In the waist of a robot arm a harness 46 mm across rises through a room full of grease. This part keeps the two apart, and carries the track of a lip seal that turns round it. It is fixed to the underside of a deck, which is the datum: the deck is 18 mm thick, with a 60 mm bore and four M5 threads on a 76 mm circle. Below the deck there is room for a diameter of 120 mm. Above it, a gear shaft of 64 mm bore turns round the part at about 920 rpm. The seal, for a 60 mm shaft, sits 147 to 155 mm above the datum in a turntable, which turns at up to 25 rpm and ends at 158 mm. The turntable is lowered into place first, and this part is pushed up from below. Yearly need: 300.

A flanged tube answers this: fixed at one end, and sealed at both. It is turned from C45 steel tube, so that the seal's track and the seat in the deck are one true cylinder.

That cylinder is 59.96 mm across, which slides into the deck's bore and suits the seal. It leaves 2 mm to the turning gear shaft. The bore is 52 mm, 3 mm clear of the harness all round, and the wall is 4 mm. At 25 rpm the lip rubs at π × 0.06 × 25/60 = 0.08 m/s, so the track stays unhardened.

The tube reaches 164 mm above the deck's underside, past the turntable's top, so the leads don't rub on its edge. Its end tapers to 56 mm at 30°, and opens the lip gently as the sleeve comes up from below. The flange, 88 × 5 mm, has four 5.5 mm holes. It is laid in liquid gasket, since grease can creep down between the tube and the deck's bore.

CAD program (CadQuery, mm):

```python
"""J1 cable sleeve. It stands upright on z = 0, the flange's lower face; the deck's underside, the datum, is at z = 5."""

import math
import cadquery as cq

SLIP = 0.04
CLEARANCE = {3: 3.4, 4: 4.5, 5: 5.5, 6: 6.6, 8: 9, 10: 11, 12: 13.5, 14: 15.5}
LIP_ANGLE = 30  # of the cone that leads a shaft into its lip seal
J1_SLEEVE, J1_SLEEVE_NOSE = ([(88, 5), (60 - SLIP, 169)], [(52, 169)]), 56  # outside, bore; where its cone starts

(flange_d, flange_top), (land_d, top) = J1_SLEEVE[0]
bore_d = J1_SLEEVE[1][0][0]
flange_r, land_r, bore_r, nose_r = flange_d / 2, land_d / 2, bore_d / 2, J1_SLEEVE_NOSE / 2
chamfer = 0.8
cone = (land_r - nose_r) / math.tan(math.radians(LIP_ANGLE))

J1_SLEEVE_SECTION = [
    (flange_r - chamfer, 0),
    (flange_r, chamfer),
    (flange_r, flange_top - chamfer),
    (flange_r - chamfer, flange_top),
    (land_r, flange_top),
    (land_r, top - cone),
    (nose_r, top),
    (bore_r + chamfer, top),
    (bore_r, top - chamfer),
    (bore_r, chamfer),
    (bore_r + chamfer, 0),
]

piece = cq.Workplane("XZ").polyline(J1_SLEEVE_SECTION).close().revolve(360, (0, 0, 0), (0, 1, 0))

J1_SLEEVE_SCREWS = (
    cq.Workplane("XY")
    .polarArray(76 / 2, 45, 360, 4)
    .circle(CLEARANCE[5] / 2)
    .extrude(flange_top + 0.5)
)

result = piece.cut(J1_SLEEVE_SCREWS)
```
